The drone needs a container for 10 kg of spray liquid or, at other times, seed. Heights are from the hangers' lower ends, positions from the drone's centre; −y is the front.

Four hangers stand at (±120, ±120). Each has a 9 mm stem from 0 to 60 mm, a 25 mm flange above it, and takes a 28 mm washer below once the container is in place. It goes in from underneath. The hub's floor is 131 mm up. Leave at least 25 mm below it for hands. The legs allow a 400 mm circle, except at the front, where the filler may stand out.

A filler neck with a 66 mm spigot is welded on at (0, −203, 76), leaning 30° forward. For seed, which heaps under the filler, the drone is tipped back on its heels while it is filled. The spreader's collar grips a round 58 mm outlet from −102 to −83 mm, with an M3 key screw at −92, 30° from the front toward −x. The spreader weighs about 1 kg; landings reach 3 g. Farm chemicals, sun. 100 a year.

A closed hollow body at 100 a year suits rotational moulding: the tool is cheap. HDPE stands up to farm chemicals and takes a welded neck. Plain HDPE turns brittle in the sun, so it must be a UV-stabilised grade.

The body is 350 mm round with 3 mm walls and holds about 12 litres. Its top crowns to 98 mm, which leaves 33 mm for hands. The bottom is a bowl 82 mm deep that leads liquid to the outlet. Near the outlet it is almost flat, so some seed will stay behind.

Each hanger passes a vertical groove in a lug 60 mm high, with a recess above and below. The lug sits between flange and washer, so the body lifts in from below and needs no inserts. At 3 g, with the weight of tank and spreader, a hanger carries about 12 kg x 29.4 / 4 = 88 N.

A snout 100 mm wide brings the filler out at the front. The filler hole, outlet, vent hole and 3.5 mm key hole are cut after moulding; a spray fitting must seal above the key hole.

The filler's cap seals, so without a vent the walls are sucked in and the pump starves as liquid is drawn off: above 10 litres of liquid there are only about 2 of air, and if the walls were stiff, the first litre drawn off would lower the pressure by a third. An 8 mm hole in the middle of the crown therefore takes a push-in valve that lets air in and no liquid out. The valve may stand up to 8 mm proud, which leaves the 25 mm for hands.

CAD program (build123d, mm):

```python
"""Tank."""

import functools
import math
from build123d import *

DOWN = (Align.CENTER, Align.CENTER, Align.MAX)


def sin(angle):
    return math.sin(math.radians(angle))


def cos(angle):
    return math.cos(math.radians(angle))


def tan(angle):
    return math.tan(math.radians(angle))


def polar(r, angle):
    return r * cos(angle), r * sin(angle)


def corners(x, y):
    return [(x, y), (-x, y), (-x, -y), (x, -y)]


def facing(point, way):
    """A place whose z points that way: out of a hole's mouth, or from a screw's shank to its head."""
    return Plane(point, z_dir=way).location


TANK_Z, TANK_D, TANK_WALL, TANK_H, TANK_BOWL, TANK_CROWN = 304, 350, 3, 90, 82, 8
TANK_EDGE, TANK_SHOULDER, TANK_BLEND, TANK_COVE = 12, 20, 7, 4
OUTLET_D, OUTLET_BORE, OUTLET_END = 58, 51, -102
HANGER_AT, TANK_LUG_H, TANK_GROOVE, TANK_LEDGE, LUG_EDGE = 120, 60, 5.5, 21, 6
FILLER_AT = (0, -203, 76)
FILLER_LEAN = 30
FILLER_HOLE = 66
VENT_D = 8  # for a push-in valve that lets air in and no liquid out
SNOUT_W, SNOUT_L, SNOUT_CHIN, SNOUT_RISE, SNOUT_ROOT = 100, 92, 16, 16, -130
FILLER = Pos(FILLER_AT) * Rot(FILLER_LEAN, 0, 0)
COLLAR_SCREW = (39, 212)
COLLAR_KEY = 240
COLLAR_KEY_R = 35
COLLAR_KEY_HOLE = 3.5
KEY_SEAT = facing((*polar(COLLAR_KEY_R, COLLAR_KEY), COLLAR_SCREW[1]), (*polar(1, COLLAR_KEY), 0))


def drilled(d, depth):
    Cylinder(d / 2, depth, align=DOWN, mode=Mode.SUBTRACT)


@functools.cache
def tank_body(inset=0):
    """The tank as it leaves the mould, shut; with an inset, the room inside it."""
    r, cove = TANK_D / 2, TANK_COVE + inset
    lip, back = (FILLER * Pos(0, -SNOUT_L / 2, 0)).position, (FILLER * Pos(0, SNOUT_L / 2, 0)).position
    chin = (FILLER * Pos(0, -SNOUT_L / 2, -SNOUT_CHIN)).position
    with BuildPart() as body:
        with BuildSketch(Plane.XZ) as half:
            with BuildLine():
                ThreePointArc((-r, 0), (0, -TANK_BOWL), (r, 0))
                Line((r, 0), (r, TANK_H))
                ThreePointArc((r, TANK_H), (0, TANK_H + TANK_CROWN), (-r, TANK_H))
                Line((-r, TANK_H), (-r, 0))
            make_face()
            fillet(half.vertices().group_by(Axis.Y)[0], TANK_SHOULDER)
            fillet(half.vertices().filter_by(lambda v: abs(v.Y - TANK_H) < 0.01), TANK_EDGE)
            Rectangle(OUTLET_D, -OUTLET_END, align=(Align.CENTER, Align.MAX))
            fillet(half.vertices().group_by(Axis.Y)[1], TANK_COVE / 2)
            if inset:
                offset(amount=-inset)
            split(bisect_by=Plane.YZ)
        revolve(axis=Axis.Z)
        with BuildPart() as snout:
            with BuildSketch(Plane.YZ):
                Polygon((lip.Y, lip.Z), (chin.Y, chin.Z), (SNOUT_ROOT, chin.Z - (SNOUT_ROOT - chin.Y) * tan(SNOUT_RISE)), (SNOUT_ROOT, lip.Z + SNOUT_CHIN), (back.Y, back.Z), align=None)
                if inset:
                    offset(amount=-inset)
            extrude(amount=SNOUT_W / 2 - inset, both=True)
            fillet(snout.edges(), TANK_BLEND - inset)
        fillet(body.edges(Select.NEW), cove)
        for gap, low, high in ((TANK_LEDGE, -TANK_BOWL, inset), (TANK_LEDGE, TANK_LUG_H - inset, 2 * TANK_H), (TANK_GROOVE, -TANK_BOWL, 2 * TANK_H)):
            with BuildPart(mode=Mode.SUBTRACT) as recess:  # a grooved lug between two recesses at each hanger
                with BuildSketch(Plane.XY.offset(low)):
                    with Locations(*corners(HANGER_AT + r / 2, HANGER_AT + r / 2)):
                        RectangleRounded(r + 2 * (gap + inset), r + 2 * (gap + inset), gap + inset)
                extrude(amount=high - low)
                fillet(recess.edges().filter_by(Plane.XY), cove)
            if gap == TANK_LEDGE:
                fillet(body.edges(Select.NEW), LUG_EDGE - inset)
    return body.part


with BuildPart() as tank:
    add(tank_body())
    add(tank_body(TANK_WALL), mode=Mode.SUBTRACT)
    with Locations(FILLER):
        drilled(FILLER_HOLE, 2 * TANK_WALL)
    with Locations((0, 0, OUTLET_END + 2 * TANK_WALL)):
        drilled(OUTLET_BORE, 2 * TANK_WALL)
    with Locations((0, 0, TANK_H + 2 * TANK_CROWN)):  # from clear above the crown
        drilled(VENT_D, 2 * TANK_CROWN)
    with Locations(Pos(0, 0, -TANK_Z) * KEY_SEAT):
        drilled(COLLAR_KEY_HOLE, COLLAR_KEY_R / 2)

result = tank.part
```
